Chest, shoulders and back of a small toy robot. Datum: the middle of its foot, on the deck; x points forward.

- Deck: 0.25 mm sheet with two slots, 7.3 × 0.6 mm, running across at x = ±11.9.
- Jaw: its floor sits 34 mm above the deck. Two tabs 9.4 mm wide and 0.25 mm thick come down at x = ±6.6 and are folded underneath.
- Two side pans close the body. Each is 23.44 mm long, 32.72 mm high and 3.8 mm deep, with 1.75 mm corners and its outer face 9.4 mm from the middle. The face's edge is rounded to 1 mm.
- Slots in each pan's wall, 3.3 × 1.18 mm, lie 7.65 mm from the middle: one on top at x = 0, two at the back, 8 and 24 mm up.
- Load: the whole toy, 1.6 N, lifted by one robot.
- Decorated outside; 200,000 a year.

One strip of 0.25 mm DC01 steel, stamped and folded down at front and back, makes three faces without a seam. It is painted.

- **Fit:** the band is 24 mm long outside and 23.5 inside, so each pan slides in with 0.03 mm at either end. It is 16.4 mm wide and ends 0.2 mm short of the pans' rounded edges.
- **Holding the pans:** three tabs a side are slit along the band's edges, over the pans' slots. Pushed down, each grips its slot, and no loose part is needed. Two lugs a side at the feet are bent in and up across the pan's rim, so the pan stops at the right depth before its tabs are pushed.
- **Neck:** an emboss 1 mm high brings the 33 mm shoulders up to the jaw's 34 mm and stiffens the thin top where the jaw's tabs pull.
- **Feet:** a 7 mm tab on the front and one on the back go through the deck and are folded.

CAD program (build123d, mm):

```python
"""Torso."""

from functools import cache
from math import pi, radians
from build123d import *

TIN, TIN_R = 0.25, 0.5
TAB_W, TAB_REACH = 3, 2.2
FOLD = 0.6  # inside radius of a folded tab, in thicknesses
SLOT_PLAY = 0.15  # round a tab in its slot
RELIEF = 0.5  # beside a lanced tab
TORSO_L, TORSO_H, BAND_W, TORSO_R = 24, 33, 16.4, 1.75
TORSO_W = 18.8
PAN_DEPTH = 3.8
PAN_PLAY = 0.03
PAN_TAB_W = 1.1
PAN_TAB_L = 3
PAN_TAB_SLIT = 0.3
PAN_TAB_Z = (8, 24)  # rear tabs
TORSO_TAB_W = 7  # into the deck
PAN_STOP_IN, PAN_STOP_UP = 2.2, 1.4  # lugs at the band's feet, against which the pans are pushed home
NECK_L, NECK_W, NECK_H, NECK_R = 16.4, 10.4, 1, 0.6
NECK_TAB_X = 6.6
NECK_TAB_W = 9.4
PAN_SLOT_L = PAN_TAB_L + 2 * SLOT_PLAY


def outline(points):
    """A closed outline through (x, y) or (x, y, corner radius)."""
    with BuildSketch() as sketch:
        Polygon(*[p[:2] for p in points], align=None)
        for x, y, radius in (p for p in points if len(p) == 3):
            fillet(sketch.vertices().sort_by_distance((x, y, 0))[0], radius)
    return sketch.sketch


def box(x0, x1, y0, y1, radius=None):
    return [(x, y, radius) if radius else (x, y) for x, y in ((x0, y0), (x1, y0), (x1, y1), (x0, y1))]


def edge(plane, x, y, turn=0):
    """A place on a panel's edge: its y points out of the panel."""
    return Plane(plane.location * Location((x, y, 0), turn))


def panel(plane, points, thickness=TIN, mode=Mode.ADD):
    extrude(plane * outline(points), thickness, dir=plane.z_dir, mode=mode)


def slot_gap(tab):
    """Half the width of a slot: the tab and the radius that it is folded to."""
    return (FOLD + 0.6) * tab


def slot(plane, tab=TIN, thickness=TIN, width=TAB_W):
    """The slot for a tab, about the plane's origin."""
    half, gap = width / 2 + SLOT_PLAY, slot_gap(tab)
    panel(plane, box(-half, half, -gap, gap), thickness, Mode.SUBTRACT)


def bend(plane, width, angle, thickness=TIN, radius=TIN_R):
    """A bend at an edge, up if the angle is positive. Gives the plane of the flange beyond it."""
    height, way = (thickness + radius, 1) if angle > 0 else (-radius, -1)
    section = Plane(plane.origin, plane.x_dir, -plane.y_dir) * outline(box(-width / 2, width / 2, 0, thickness))
    revolve(section, Axis(plane.origin + plane.z_dir * height, plane.x_dir * way), abs(angle))
    return Plane(plane.location * Pos(0, 0, height) * Rot(angle, 0, 0) * Pos(0, 0, -height))


def flap(plane, width, length, thickness=TIN):
    radius = min(width / 3, length * 0.6)
    panel(plane, [(-width / 2, 0), (width / 2, 0), (width / 2, length, radius), (-width / 2, length, radius)], thickness)


def tab(plane, grip, angle, folded, thickness=TIN, width=TAB_W, reach=TAB_REACH):
    """A tab that passes through grip and is folded over behind it; straight as it leaves the die."""
    radius = FOLD * thickness
    neck = max(grip - radius, 0)
    if not folded:
        return flap(plane, width, neck + radians(abs(angle)) * (radius + thickness / 2) + reach, thickness)
    if neck:
        panel(plane, box(-width / 2, width / 2, 0, neck), thickness)
    flap(bend(edge(plane, 0, neck), width, angle, thickness, radius), width, reach, thickness)


def pan_tab(plane, folded):
    """A tab slit along the band's edge. It lies over a slot of the side pan that is as long as itself,
    is pushed down round the slot's end, and holds the pan by its two edges."""
    root, tip = PAN_PLAY - FOLD * TIN - PAN_SLOT_L / 2, PAN_TAB_L / 2
    panel(plane, box(root, tip + RELIEF, -PAN_TAB_W - PAN_TAB_SLIT, 1), mode=Mode.SUBTRACT)
    tab(edge(plane, root, -PAN_TAB_W / 2, -90), 0, -90, folded, width=PAN_TAB_W, reach=tip - root - pi / 2 * (FOLD + 0.5) * TIN)


def pan_stop(foot, side):
    """A lug at the band's foot, bent in and up, across the side pan's rim."""
    inner, outer, back = TORSO_TAB_W / 2 + RELIEF, TORSO_W / 2 - PAN_DEPTH - PAN_PLAY, (FOLD + 1) * TIN
    width, root = outer - inner, edge(foot, side * (inner + outer) / 2, -back)
    panel(root, box(-width / 2 - RELIEF, width / 2 + RELIEF, 0, back), mode=Mode.SUBTRACT)
    sole = bend(root, width, -90, radius=FOLD * TIN)
    panel(sole, box(-width / 2, width / 2, 0, PAN_STOP_IN))
    flap(bend(edge(sole, 0, PAN_STOP_IN), width, -90, radius=FOLD * TIN), width, PAN_STOP_UP)


@cache
def make_torso(folded=True):
    """The band that is chest, shoulders and back."""
    top = Plane.XY.offset(TORSO_H - TIN)
    half_l, half_w, drop = TORSO_L / 2 - TORSO_R - TIN, BAND_W / 2, TORSO_H - TORSO_R - TIN
    with BuildPart() as torso:
        panel(top, box(-half_l, half_l, -half_w, half_w))
        for under, mode in ((0, Mode.ADD), (TIN, Mode.SUBTRACT)):  # the neck is an emboss
            with BuildSketch(Plane.XY.offset(TORSO_H - under)):
                RectangleRounded(NECK_L + 2 * NECK_H, NECK_W + 2 * NECK_H, NECK_R + NECK_H)
            extrude(amount=NECK_H, taper=45, mode=mode)
        for side in (-1, 1):
            slot(edge(top.offset(NECK_H), side * NECK_TAB_X, 0, 90), width=NECK_TAB_W)
            pan_tab(edge(top, 0, side * half_w, 90 - 90 * side), folded)
            face = bend(edge(top, side * half_l, 0, -90 * side), BAND_W, -90, radius=TORSO_R)
            panel(face, box(-half_w, half_w, 0, drop))
            tab(edge(face, 0, drop), TIN, -90, folded, width=TORSO_TAB_W)
            for hand in (-1, 1):
                pan_stop(edge(face, 0, drop), hand)
                for height in PAN_TAB_Z if side < 0 else ():
                    pan_tab(edge(face, hand * half_w, drop - height, -90 * hand), folded)
    return torso.part


result = make_torso()
```
